This is one of a pair of gripper fingers that lift an AA cell, 14.2 mm across, out of a chute. The cell lies straight across the fingers and is taken from above, square to the chute's sloping floor.

Datum: the gripper's axis and the underside of its body.
- Jaw: 10 mm wide and 14 mm long downward. Its outer face is 20 mm from the axis when open, with M3 threads 4 and 10 mm below the body.
- Each jaw closes by 4 mm, with 34 N.
- Open fingers must pass the cell with at least 1 mm on each side.
- The chute's side walls are missing for the 22 mm next to the cell's foot. The grip is centred 12 mm from the foot.
- The cell rests on the chute's floor, which the tips must clear by 1.5 mm or more.
- Required: 120 a year.

The cell must be centred by shape, since two flat faces would let it roll. I mill the finger from 6061, which is light on the jaw, with a groove across its face. The groove is 6 mm wide and 2 mm deep. A 14.2 mm cell sinks only 0.7 mm into it, and so rests on the two edges.

The groove's middle is 5 mm from the tip. The cell reaches 7.1 mm down from there, so the tip stays 2.1 mm over the floor. At 14 mm wide the finger fits the gap in the chute's walls.

The upper end is a 5 mm plate on the outside of the jaw, with two holes for M3. Below the jaw the finger thickens to 16.5 mm. Its face then stands 8.5 mm from the axis when open, 1.4 mm clear of the cell. At the lower screw hole 34 N x 42.5 mm gives 33 MPa, which is little for this alloy.

The part in CadQuery (millimetres):

```python
"""Cell finger, lying on its back: x runs down from its upper end, 0.5 below the gripper's body, and z toward the cell from its outer face, 25 from the gripper's axis when open."""

import cadquery as cq

CLEARANCE = {3: 3.4}

jaw = 14
screws = (4, 10)

length, w, back, step = 57, 14, 5, jaw
groove_w, groove_deep = 6, 2
cell_from_tip = 5
t = 16.5  # a pair of cell fingers closes from 17 to 9

piece = (
    cq.Workplane("XY")
    .box(length, w, t, centered=(False, True, False))
    .cut(
        cq.Workplane("XY", origin=(0, 0, back))
        .box(step - 0.5, 2 * w, t - back, centered=(False, True, False))
    )
)

# Its two edges centre round work. A cell is taken from above, and lies across the fingers
groove = (
    cq.Workplane("XY", origin=(length - cell_from_tip, 0, t))
    .rect(groove_w, 2 * w)
    .extrude(-groove_deep)
)
piece = piece.cut(groove)

result = (
    piece.copyWorkplane(cq.Workplane("XY", origin=(0, 0, back)))
    .pushPoints([(z - 0.5, 0) for z in screws])
    .hole(CLEARANCE[3])
)
```
